We need the left flank of a bench-top slide stainer, 200 a year. It ties the floor to the rear housing. Datum: y runs back, z up from the bench; pairs are (y, z) in mm.

- Floor lip, M4 nuts: (-120, 29), (0, 29), (110, 29).
- Housing, M4 nuts: (152, 165), (152, 300).
- Plastic cheek outside, 2.9 mm screws from within: (-107, 100), (60, 95), (190, 160), (190, 295).
- Hood, M4 screws from outside: (112, 129), (178, 338).
- Inside: buffer with M3 stud at (119, 69), hit with 30 N; light barrier, M3 at (113.5, 94), (132.5, 94).
- Two water fittings at (190, 90), (190, 39.5): necks 30 across, horizontal flats 25 apart. They must not turn when a hose is tightened.

The front cover ends at y = -150.3, the rear panel's face is at 218, and the housing's top at z = 352. Ahead of y = 128, keep the view free above z = 145. Splashes of water and solvent occur.

The neighbours bring their own lips, so this part can stay flat: one laser-cut sheet of 2 mm steel, powder coated against splashes. At 200 a year that needs no tool.

The outline is an L. Behind y = 128 it rises to 352 to hold the housing. Ahead of that it stops at 136, just high enough for the hood's front screw at 129, and leaves the view free.

Screws that pass through get clearance holes: 4.5 mm for the M4, 3.4 for the cheek's. Where the wall itself must hold a thread, it is cut for press-in nuts, 5.4 mm for M4 and 4.2 for M3, because 2 mm of steel gives too few turns of its own.

The fittings' holes are 30.3 mm circles with flats 25.3 apart. The flats take the wrench's torque, and 0.3 mm of play lets the necks in after coating.

The part in CadQuery (millimetres):

```python
"""Left wall."""

import cadquery as cq

SIDES = (-1, 1)
CLEAR = {3: 3.4, 4: 4.5, 5: 5.5}  # ISO 273, medium
CLINCH = {3: (4.2, 6.3, 1.5), 4: (5.4, 7.9, 2), 5: (6.4, 8.7, 2)}  # hole, body, height
LENGTH = 1200
REAR = 220
HOUSING_Z = 352
FLOOR_Z = 11
WALL_T = 2
COVER_T = 10
SIDE_X = LENGTH / 2 - COVER_T
SEAM_Y, WALL_Y, BACK_Y = -150, 138, REAR - WALL_T
POST_Y = 128
BAND_Z = 136
FLOOR_FIXINGS = [(-120, 29), (0, 29), (110, 29)]  # y, z on a side wall
WALL_FIXINGS = [(152, 165), (152, 300)]
COVER_FIXINGS = [(-107, 100), (60, 95), (190, 160), (190, 295)]
HOOD_FIXINGS = [(112, 129), (178, 338)]
FITTING_Y, INLET_Z, DRAIN_Z = 190, 90, 39.5
FITTINGS = [(FITTING_Y, INLET_Z), (FITTING_Y, DRAIN_Z)]
FITTING_NECK = (30, 25, WALL_T - 0.2)
FITTING_PLAY = 0.3
BEAM_Y = WALL_Y + WALL_T
RAIL_Z = 69
RAIL_15 = dict(width=15, high=10, pitch=40, sink=4.5, block=(32, 58.8, 16), gap=4, holes=(25, 25), thread=4)  # MGN15H
CARRIAGE_T = 8
CARRIAGE_Y = BEAM_Y - RAIL_15["block"][2] - CARRIAGE_T
BUFFER_AT = (CARRIAGE_Y + 3, RAIL_Z)
HOME_AT = (CARRIAGE_Y + CARRIAGE_T - 1, 94)
SENSOR_HOLES = 19
HOME_HOLES = [(HOME_AT[0] + s * SENSOR_HOLES / 2, HOME_AT[1]) for s in SIDES]


def double_d(d, flats):
    """A circle with two flats, which lie along the plane's first axis."""
    return cq.Sketch().circle(d / 2).rect(2 * d, flats, mode="i")


wall = (
    cq.Workplane("YZ", origin=(-SIDE_X, 0, 0))
    .moveTo(SEAM_Y, FLOOR_Z)
    .lineTo(BACK_Y, FLOOR_Z)
    .lineTo(BACK_Y, HOUSING_Z)
    .lineTo(POST_Y + 3, HOUSING_Z)
    .tangentArcPoint((-3, -3))
    .lineTo(POST_Y, BAND_Z + 3)
    .tangentArcPoint((-3, -3))
    .lineTo(SEAM_Y + 5, BAND_Z)
    .tangentArcPoint((-5, -5))
    .close()
    .extrude(WALL_T)
)

wall = (
    wall
    .pushPoints(FLOOR_FIXINGS + WALL_FIXINGS).circle(CLEAR[4] / 2).cutBlind(WALL_T)
    .pushPoints(COVER_FIXINGS).circle(CLEAR[3] / 2).cutBlind(WALL_T)
    .pushPoints(HOOD_FIXINGS).circle(CLINCH[4][0] / 2).cutBlind(WALL_T)
    .pushPoints([BUFFER_AT] + HOME_HOLES).circle(CLINCH[3][0] / 2).cutBlind(WALL_T)
    # keyed to the fittings' necks
    .pushPoints(FITTINGS)
    .placeSketch(double_d(FITTING_NECK[0] + FITTING_PLAY, FITTING_NECK[1] + FITTING_PLAY))
    .cutBlind(WALL_T)
)

result = wall
```
